Inner end piece of a removable drone arm. It joins a carbon tube to a socket on the body and is for clockwise rotors only. Annual need: 600.

Datum: x = 0 at the socket's mouth, outward positive, z up, mm.
- Socket: bore 30 to x = -30, opening to the mouth in a cone of 20° half angle, 6 long. Rain must not pass.
- Two 4 mm pins in that bore at x = -22 reach in to radius 12: the key on top, and a code pin 135° round, below on the -y side. The key holds the rotor upright.
- Connector: 21.94 diameter, 15 long, flush with the inner end, with a rib in line with the key. Its leads run out through the tube.
- Tube: 30 outside, 27 inside, beginning at x = 10. A 3.2 rivet enters from below at x = 38. A rivet head, 6.7 across, stands on top of the tube at x = 52.5 and sets its angle.
- Lock sleeve: presses inward at x = 8 with a shoulder of 34.4 bore. Its thread, M40 x 1.5, must pass over the fitting.
- Load: 78 N upward at x = 326.

Spigot, cone and tube seat must be in line, so I turn them from 6061-T6. The spigot is 29.92 mm, which slides in the 30 mm bore, and the cone takes out the play once the sleeve pulls.

The sleeve presses on a 38 mm flange from x = 1 to 8, small enough for the M40 thread to pass. Beyond it a 34 mm collar holds 41 mm of tube in a 30.1 mm bore, with room for adhesive.

A groove of 26.8 mm root takes a 26 x 2 O-ring. The gap to the socket is 1.6 mm, so the cord is squeezed by a fifth. The moment there is at most 78 N x 339 mm = 26 N m. On a 26.8 x 20 mm ring that gives 20 MPa.

Two slots are milled from the inner end to x = -19. The key's is 4.1 mm wide, because it sets the rotor upright; the code's is 4.5 mm, because it only has to clear. A 7 mm notch in the collar's end receives the rivet head and clocks the tube.

The model, in build123d:

```python
"""Arm fitting CW."""

import math
from build123d import *

TUBE_D = 30
TUBE_FROM = 10
SPIGOT_D, SPIGOT_L, SPIGOT_PLAY, CONE_L, CONE_ANGLE = 30, 30, 0.08, 6, 20
CONE_RISE = 2 * math.tan(math.radians(CONE_ANGLE))
PLUG_D = 22
PLUG_L = 15
KEY_SLOT = 4.1
KEY_SLOT_END = -19
CODE_ANGLE, CODE_SLOT = {1: 90, -1: 135}, 4.5  # by the rotor's hand, a second pin stands so far round from the key: it stops an arm of the other hand short of the contacts
ORING_X, ORING_GROOVE, ORING_ROOT = -13, 2.7, 26.8  # for an O-ring 26 x 2
COLLAR_D, COLLAR_END, FLANGE_D, FLANGE_X = 34, 51, 38, (1, 8)
RIVET_X = 38
RIVET_HOLE = 3.3
INDEX_X, INDEX_NOTCH = 52.5, 7  # a rivet on top of the tube, whose head lies in a notch of the collar
SPIGOT_END = 0.5 - SPIGOT_L
FITTING_OUTSIDE = [(SPIGOT_END, SPIGOT_D - 1.6), (SPIGOT_END + 1.5, SPIGOT_D - SPIGOT_PLAY), (-CONE_L - SPIGOT_PLAY / CONE_RISE, SPIGOT_D - SPIGOT_PLAY),
                   (FLANGE_X[0], SPIGOT_D + (CONE_L + FLANGE_X[0]) * CONE_RISE), (FLANGE_X[0], FLANGE_D), (FLANGE_X[1], FLANGE_D), (FLANGE_X[1], COLLAR_D),
                   (COLLAR_END - 4, COLLAR_D), (COLLAR_END, TUBE_D + 2)]
FITTING_INSIDE = [(SPIGOT_END, PLUG_D + 1), (SPIGOT_END + 0.5, PLUG_D), (SPIGOT_END + PLUG_L, PLUG_D), (SPIGOT_END + PLUG_L, 20), (TUBE_FROM, 20),
                  (TUBE_FROM, TUBE_D + 0.1), (COLLAR_END - 0.4, TUBE_D + 0.1), (COLLAR_END, TUBE_D + 0.9)]
LOW, HIGH = (Align.CENTER, Align.CENTER, Align.MIN), (Align.CENTER, Align.CENTER, Align.MAX)


def half_section(outside, inside=None, along="z"):
    """The half section of a turned piece, from its profiles (place along the axis, diameter)."""
    points = outside + (inside or [(outside[0][0], 0), (outside[-1][0], 0)])[::-1]
    return Face(Wire.make_polygon([(d / 2, 0, at) if along == "z" else (at, d / 2, 0) for at, d in points]))


def groove(start, end, root, along="z"):
    return half_section([(start, 100), (end, 100)], [(start, root), (end, root)], along)


hand = -1

with BuildPart() as fitting:
    revolve(half_section(FITTING_OUTSIDE, FITTING_INSIDE, "x"), Axis.X)
    revolve(groove(ORING_X - ORING_GROOVE / 2, ORING_X + ORING_GROOVE / 2, ORING_ROOT, "x"), Axis.X, mode=Mode.SUBTRACT)
    for angle, width in ((0, KEY_SLOT), (CODE_ANGLE[hand], CODE_SLOT)):  # the key slot holds the motor upright
        with Locations(Rot(angle, 0, 0) * Pos(KEY_SLOT_END, 0, 0)):
            Box(SPIGOT_L, width, SPIGOT_D, align=(Align.MAX, Align.CENTER, Align.MIN), mode=Mode.SUBTRACT)
    with Locations((RIVET_X, 0, 0)):
        Cylinder(RIVET_HOLE / 2, COLLAR_D, align=HIGH, mode=Mode.SUBTRACT)
    with Locations((INDEX_X, 0, 0)):
        Cylinder(INDEX_NOTCH / 2, COLLAR_D, align=LOW, mode=Mode.SUBTRACT)

result = fitting.part
```
